The middle of a servo's body carries motor, sensor and gear axles. x runs from its centre, z from the servo's underside; axes are upright at y 0.
- Top piece: joint z 23.6, outline 39.8x19.9, inside 37.3x17.4, 0.7 mm seal cord. Cover: joint z 2.6.
- Four 2 mm screws through, x ±17.2, y ±7.25.
- Motor 16x18, x 10.4, face z 21.7: pilot 4x1, M1.6 screws y ±5.5, 3.24 mm pinion to z 24.8.
- Potentiometer, x −9.5, top z 21.5: 4 mm bush, 3 mm shaft, 1.7 mm screws y ±6.9, ears' top z 17.8.
- Bearing 5x9x2.5, x −9.5, from z 25.
- Pins 1.99 mm: x 1.4 from z 22.2; x 10.4 from z 26.9.
- Gear 1: 15.9 across, x 1.4, z 23.5–24.6. Gear 2: x 10.4, from z 24.9, 6.8 mm hollow, rests at z 28.6.
- Board 36.7x15.6, top z 3.55. Lead grommet, −x end: neck 6.35x3.1 when free, squeezed to 6x2.75.

Stall: bearing 102 N, centre pin's foot 48 N. 30,000 yearly.

Everything aligns on this piece, so all seats go into one moulding. PBT-GF30 is stiff and takes up little water.

A 1.5 mm deck, z 21.7 to 23.2, parts gears from electronics; walls are 1.3 mm. Inside and outside have the same 0.6° draft, so the wall stays even.

A hollow post carries the bearing on a 4.99 mm journal and lets the potentiometer's shaft through. A hood covers the motor pinion, open toward gear 1, and its boss holds the short pin above. It stays 0.4 mm inside gear 2's hollow. Pin seats are 0.02 mm tight; much more would crack them.

The deck is sunk 0.4 mm to give the gears height. Lips 0.6 mm high locate the top piece, beside a groove 0.52 mm deep that squeezes the cord 26%.

Below, a cradle surrounds part of the motor and four ribs stop the board. Screw channels open toward the bay, which spares the core long thin pins.

The model, in CadQuery:

```python
"""Middle case."""

import math
import cadquery as cq

case_l, case_w, corner_r = 40.2, 20.0, 1.6      # the top case's body, at its widest
seam_wall = 1.25
mould_draft = 0.6
cover_z, deck_z = 2.6, 23.6                     # the two seams
seam_l, seam_w = 39.8, 19.9                     # its draft brings the middle case back to 40.2 at its foot
seam_chamfer = 0.2
deck_t = 1.5
inside_r = 0.4
room_blend = 0.7
bay_l, bay_w = 37.2, 17.3  # the electronics bay under the deck
well_depth, well_margin, well_corner = 0.4, 1.3, 3.2  # the deck is sunk inside its lips, for the gears' height
well_z = deck_z - well_depth
lip_w = 0.8
lip_h = 0.6
lip_play = 0.05
lead_in, small_lead_in = 0.3, 0.2
slip = 0.01
screw_x = 17.2
screw_y = 7.25
screw_hole_d = 2.15
post_r = 1.85
seal_depth = 0.52
seal_groove_w = 0.87
seal_inset = 0.83  # from the case's outside to each case seal's centre line
screw_places = [(sx * screw_x, sy * screw_y) for sx in (-1, 1) for sy in (-1, 1)]
stage_1 = dict(module=0.3, pinion=8, wheel=51, angle=20, centres=9, shift=0.5)  # 3 N at stall, brass on acetal
stage_4 = dict(module=0.6, pinion=10, wheel=26, angle=25, centres=10.9, shift=0.12)  # 83 N
output_x = -9.5
centre_x = output_x + stage_4["centres"]
motor_x = centre_x + stage_1["centres"]         # gear 2 turns above the motor, on the same line
face_gap = 0.3
gear_1_z = well_z + face_gap
hood_d, hood_room_z, hood_t, hood_boss_d, hood_boss_z, hood_window = 6.0, 26.2, 0.8, 3.8, 28.6, 0.8
gear_bore_d = 2.0
pin_d, pin_press = gear_bore_d - slip, 0.02  # more would crack the moulded seats
thrust_boss_d = 3.4
centre_pin_z = 22.2
short_pin_z = 26.9
lower_bearing, lower_bearing_z = (5, 9, 2.5), 25.0  # MR95, 170 N static, carries 100 N
shoulder_step = 0.6  # what a shoulder adds to a bearing's bore or takes from its outside
bay_z = well_z - deck_t                         # the deck's underside
motor_d = 16
motor_pilot_d = 4.0
motor_screw_y = 5.5
motor_screw_hole_d = 1.8
cradle_h, cradle_t, cradle_angle, cradle_play = 14, 1.2, 48, 0.15
pot_h = 4.5
pot_bush_d = 4.0
pot_bush_h = 1.2
pot_shaft_d = 3.0
pot_screw_y = 6.9
pot_ear_t = 0.8
pot_boss_d = 3.4
pot_pilot_d = 1.4
pot_gap = 0.2  # under the deck, so that the screws draw the ears onto their bosses
pot_z = bay_z - pot_gap - pot_h
pot_screw_size = (1.7, 4.5, 3.2, 1.4)
board_w = 15.6
board_t = 0.8
board_z = 2.75
board_play = 0.1
board_top_z = board_z + board_t
ledge_xs, ledge_t, ledge_reach = (-13.7, -1.5), 1.2, 1.8
notch_w = 6.0
notch_top = 5.35


def tan(degrees):
    return math.tan(math.radians(degrees))


def polar(r, degrees):
    return (r * math.cos(math.radians(degrees)), r * math.sin(math.radians(degrees)))


def level(z, x=0.0, y=0.0):
    return cq.Workplane("XY", origin=(x, y, z))


def under_deck(x=0.0):
    """A workplane on the deck's underside, facing down into the bay."""
    return cq.Workplane(cq.Plane(origin=(x, 0, bay_z), xDir=(1, 0, 0), normal=(0, 0, -1)))


def turned(profile, x=0.0, y=0.0):
    """A body of revolution about an upright axis, from its (radius, z) outline."""
    return cq.Workplane("XZ").polyline(profile).close().revolve(360, (0, 0, 0), (0, 1, 0)).translate((x, y, 0))


def seat(d, mouth_z, floor_z, x=0.0, y=0.0, lead=lead_in):
    """A bore with a lead-in at its mouth."""
    inward = math.copysign(lead, floor_z - mouth_z)
    return turned([(0, mouth_z), (d / 2 + lead * tan(30), mouth_z), (d / 2, mouth_z + inward), (d / 2, floor_z), (0, floor_z)], x, y)


def wheel_shift(stage):
    """The wheel's profile shift, which brings the pair to its centre distance."""
    teeth, angle = stage["pinion"] + stage["wheel"], math.radians(stage["angle"])
    working = math.acos(stage["module"] * teeth / 2 * math.cos(angle) / stage["centres"])
    return (math.tan(working) - working - math.tan(angle) + angle) * teeth / (2 * math.tan(angle)) - stage["shift"]


def wheel_d(stage):
    return stage["module"] * (stage["wheel"] + 2 + 2 * wheel_shift(stage))


def rounded_rect(length, width, r):
    return cq.Sketch().rect(length, width).vertices().fillet(r).reset()


def between_posts(length, width, r, blend):
    """A room in plan, with a screw post of radius r filling each corner."""
    return (
        cq.Sketch()
        .rect(length, width)
        .push([(x + math.copysign(r, x), y + math.copysign(r, y)) for x, y in screw_places])
        .face(rounded_rect(4 * r, 4 * r, r), mode="s")
        .reset()
        .vertices("<X or >X or <Y or >Y")
        .fillet(blend)
        .reset()
    )


def drafted_room(length, width, r, mouth_z, floor_z, floor_r):
    """A room between the posts, of this size at its mouth and narrowing toward its floor."""
    height = floor_z - mouth_z
    lean = height * tan(mould_draft)
    mouth = between_posts(length, width, r, room_blend)
    floor = between_posts(length - 2 * lean, width - 2 * lean, r + lean, room_blend - lean)
    return (
        level(mouth_z)
        .placeSketch(mouth, floor.moved(cq.Location(cq.Vector(0, 0, height))))
        .loft(ruled=True)
        .faces(">Z")
        .edges()
        .fillet(floor_r)
    )


def locating_lip(length, width, r):
    """The four straight lips that enter a room of this size, clear of its corner posts."""
    lip_x = (length - 2 * lip_play - lip_w) / 2
    lip_y = (width - 2 * lip_play - lip_w) / 2
    return (
        cq.Sketch()
        .push([(0, -lip_y), (0, lip_y)])
        .rect(2 * (screw_x - r - 0.6), lip_w)
        .reset()
        .push([(-lip_x, 0), (lip_x, 0)])
        .rect(lip_w, 2 * (screw_y - r - 0.6))
        .reset()
    )


def seam_outline(z):
    """The middle case's outline at height z."""
    grow = (deck_z - z) * tan(mould_draft)
    return rounded_rect(seam_l + 2 * grow, seam_w + 2 * grow, corner_r + grow)


def seal_line(z, outward=0.0):
    """A case seal's centre line, which passes outside the screws, or a line beside it."""
    r = seam_w / 2 + (deck_z - z) * tan(mould_draft) - seal_inset + outward - screw_y
    return rounded_rect(2 * (screw_x + r), 2 * (screw_y + r), r)


def seal_groove(z):
    return seal_line(z, seal_groove_w / 2).face(seal_line(z, -seal_groove_w / 2), mode="s")


def trapezoid(width, height, inset):
    """The corners of a trapezoid that stands on the cover's seam, each side leaning in by inset."""
    return [(-width / 2, cover_z), (width / 2, cover_z),
            (width / 2 - inset, cover_z + height), (-width / 2 + inset, cover_z + height)]


gear_room_l, gear_room_w, top_post_r = seam_l - 2 * seam_wall, seam_w - 2 * seam_wall, 2.0
tip_gap = 0.25  # round the wheels
gear_1_room_r = wheel_d(stage_1) / 2 + tip_gap
bay_foot = (bay_z - cover_z) * tan(mould_draft)


def middle_case_outside():
    return (
        level(cover_z)
        .placeSketch(seam_outline(cover_z))
        .extrude(deck_z - cover_z, taper=mould_draft)
        .faces("<Z")
        .edges()
        .chamfer(seam_chamfer)
    )


def board_ledges():
    """Four ribs that the board lies against. They run on beside its edges to the rim, where they key the cover."""
    ribs = (
        under_deck()
        .pushPoints([(x, side * (bay_w / 2 - ledge_reach / 2 + lead_in)) for x in ledge_xs for side in (-1, 1)])
        .rect(ledge_t, ledge_reach + 2 * lead_in)
        .extrude(bay_z - cover_z, taper=mould_draft)
    )
    board_room = (
        cq.Workplane("YZ")
        .polyline(trapezoid(board_w + 2 * (board_play + small_lead_in), board_top_z - cover_z, small_lead_in))
        .close()
        .extrude(case_l / 2, both=True)
    )
    return ribs.cut(board_room)


def motor_bore():
    """The seat of the motor's pilot, and above it the room of its pinion."""
    r = motor_pilot_d / 2 + 0.02
    return turned([(0, bay_z), (r + 0.2, bay_z), (r, bay_z + lead_in), (r, well_z), (r - 0.1, hood_room_z), (0, hood_room_z)], motor_x)


def screw_channel(x, y):
    """A case screw's way up a corner post: open toward the bay, so that the core needs no long pin."""
    inward = math.degrees(math.atan2(-math.copysign(1, y), -math.copysign(1, x)))
    dx, dy = polar(post_r / 2, inward)
    foot_d = screw_hole_d + 2 * bay_foot
    return (
        level(cover_z, x + dx, y + dy)
        .slot2D(post_r + foot_d, foot_d, inward)
        .workplane(offset=bay_z - cover_z)
        .slot2D(post_r + screw_hole_d, screw_hole_d, inward)
        .loft(ruled=True)
    )


part = middle_case_outside().cut(
    drafted_room(bay_l + 2 * bay_foot, bay_w + 2 * bay_foot, post_r - bay_foot, cover_z, bay_z, floor_r=inside_r)
)

# In the bay: motor cradle, board ledges and potentiometer bosses
cradle_r = motor_d / 2 + cradle_play
end_x = polar(cradle_r + cradle_t / 2, 180 - cradle_angle)[0]
wing_x0, wing_x1, wing_y = end_x - cradle_t / 2, end_x + cradle_t / 2, (bay_w + 1) / 2
outer_y = math.sqrt((cradle_r + cradle_t) ** 2 - wing_x0 ** 2)
inner_y = math.sqrt(cradle_r ** 2 - wing_x1 ** 2)
cradle = (
    under_deck(motor_x)
    .moveTo(wing_x1, wing_y)
    .lineTo(wing_x0, wing_y)
    .lineTo(wing_x0, outer_y)
    .threePointArc((-cradle_r - cradle_t, 0), (wing_x0, -outer_y))
    .lineTo(wing_x0, -wing_y)
    .lineTo(wing_x1, -wing_y)
    .lineTo(wing_x1, -inner_y)
    .threePointArc((-cradle_r, 0), (wing_x1, inner_y))
    .close()
    .extrude(cradle_h, taper=mould_draft)
)
part = part.union(cradle).union(board_ledges())

pot_bosses = (
    under_deck()
    .pushPoints([(output_x, pot_screw_y + pot_boss_d / 4), (output_x, -pot_screw_y - pot_boss_d / 4)])
    .slot2D(1.5 * pot_boss_d, pot_boss_d, 90)
    .extrude(bay_z - pot_z - pot_ear_t, taper=mould_draft)
    .intersect(level(bay_z).box(bay_l, bay_w + 1, 4 * pot_h))
)
part = part.union(pot_bosses)
for y in (-pot_screw_y, pot_screw_y):
    part = part.cut(seat(pot_pilot_d, pot_z + pot_ear_t, pot_z + pot_screw_size[1] + 0.6, output_x, y))

# On the deck: well, lip, seal groove, bearing post and the centre pin's seat
well = (
    level(well_z)
    .box(gear_room_l - 2 * well_margin, gear_room_w - 2 * well_margin, well_depth, centered=(True, True, False))
    .edges("|Z")
    .chamfer(well_corner)
    .union(level(well_z, centre_x).circle(gear_1_room_r).extrude(well_depth))
)
part = part.cut(well)
lips = (
    locating_lip(gear_room_l, gear_room_w, top_post_r)
    .push([(centre_x, 0)])
    .rect(wheel_d(stage_1) / 2, case_w, mode="s")
    .reset()
)
part = part.union(level(deck_z).placeSketch(lips).extrude(lip_h, taper=8))
part = part.cut(level(deck_z).placeSketch(seal_groove(deck_z)).extrude(-seal_depth))

bore, outside, width = lower_bearing
post_z, journal_r, step_r = lower_bearing_z + width - 0.1, (bore - slip) / 2, (bore + shoulder_step) / 2
part = (
    part
    .union(turned([(0, well_z), (step_r, well_z), (step_r, lower_bearing_z), (journal_r, lower_bearing_z),
                   (journal_r, post_z - lead_in), (journal_r - 0.2, post_z), (0, post_z)], output_x))
    .cut(level(well_z, centre_x).circle(gear_1_room_r).extrude(lower_bearing_z - well_z))
    .cut(seat(pot_bush_d + 0.05, bay_z, bay_z + pot_bush_h + 0.1, output_x))
    .cut(turned([(0, bay_z), (pot_shaft_d / 2 + 0.22, bay_z), (pot_shaft_d / 2 + 0.15, post_z), (0, post_z)], output_x))
    .union(level(well_z, centre_x).circle(thrust_boss_d / 2).extrude(gear_1_z - well_z))
    .cut(seat(pin_d - pin_press, gear_1_z, centre_pin_z, centre_x, lead=small_lead_in))
)

# Hood over the motor pinion, open toward gear 1; it carries the short pin
window_y = math.sqrt((hood_d / 2) ** 2 - hood_window ** 2)
hood = (
    level(well_z, motor_x)
    .moveTo(-hood_window, -window_y)
    .threePointArc((hood_d / 2, 0), (-hood_window, window_y))
    .close()
    .extrude(hood_room_z + hood_t - well_z, taper=1)
)
part = (
    part
    .union(hood)
    .union(level(hood_room_z, motor_x).circle(hood_boss_d / 2).extrude(hood_boss_z - hood_room_z))
    .cut(motor_bore())
    .cut(seat(pin_d - pin_press, hood_boss_z, short_pin_z, motor_x, lead=small_lead_in))
)

# Screw holes and the grommet's notch
part = part.cut(
    level(bay_z)
    .pushPoints([(motor_x, motor_screw_y), (motor_x, -motor_screw_y)])
    .circle(motor_screw_hole_d / 2)
    .extrude(deck_t)
)
for x, y in screw_places:
    part = part.cut(screw_channel(x, y))
part = part.cut(level(bay_z).pushPoints(screw_places).circle(screw_hole_d / 2 - 0.02).extrude(deck_z - bay_z))
notch = (
    cq.Workplane("YZ", origin=(-case_l / 2, 0, 0))
    .polyline(trapezoid(notch_w, notch_top - cover_z, (notch_top - cover_z) / tan(89)))
    .close()
    .extrude(1.5, both=True)
)
part = part.cut(notch)

result = part
```
